Rain must stay out of a printed plastic box that holds radio and satellite equipment. Seal its lid.

Datum: the box's middle. The box is 250 x 165 mm outside, with a flat ledge round its top. The ledge's opening is 228 x 143 mm, and swerves inward round six screw posts at a radius of 17 mm. The posts stand at x = -116, 0 and 116, y = ±73.5. They are 10 mm across and rise 7 mm above the ledge, and the lid's flat underside stops on them. Water can run down the screws.

Both box and lid are printed, so the gap may vary by up to 1 mm. The lid is opened for service and closed again with the same seal. Ten a year.

The gap is fixed at 7 mm by the posts, so the free thickness decides the squeeze. Closed-cell foam 10 mm thick is squeezed by 30%. Where the prints leave 8 mm, it is still squeezed by 20%. A thinner foam would have less in hand.

Since water can follow the screws, the seal passes inside all six posts and leaves them in the wet. Its outer edge keeps 9 mm from each post's axis, 4 mm clear of the post itself, so the foam can bulge without catching under the lid's stop.

The strip is 8 mm wide, and a little more at its corners. It runs from the opening's edge outward and ends 3 mm inside the box's outer face. It is one closed ring without joints, laser cut from sheet, which needs no cutting die for ten a year. It is glued to the box, and stays there when the lid comes off.

The part in CadQuery (millimetres):

```python
"""White box gasket."""

from itertools import product as pairs
import cadquery as cq

WHITE_W = 250
WHITE_D = 165
WHITE_WALL = 3
GASKET_T = 10
GASKET_W = 8
WHITE_POSTS, WHITE_BOSS = list(pairs((-116, 0, 116), (-73.5, 73.5))), 15


def seal_line(inset):
    """The white box's outline, drawn in by WHITE_WALL + inset and led round the inside of its six posts."""
    return (
        cq.Workplane("XY")
        .rect(WHITE_W - 2 * (WHITE_WALL + inset), WHITE_D - 2 * (WHITE_WALL + inset))
        .extrude(GASKET_T)
        .pushPoints(WHITE_POSTS)
        .circle(WHITE_BOSS / 2 + 1.5 + inset)
        .cutThruAll()
    )


gasket = seal_line(0).cut(seal_line(GASKET_W))

result = gasket
```
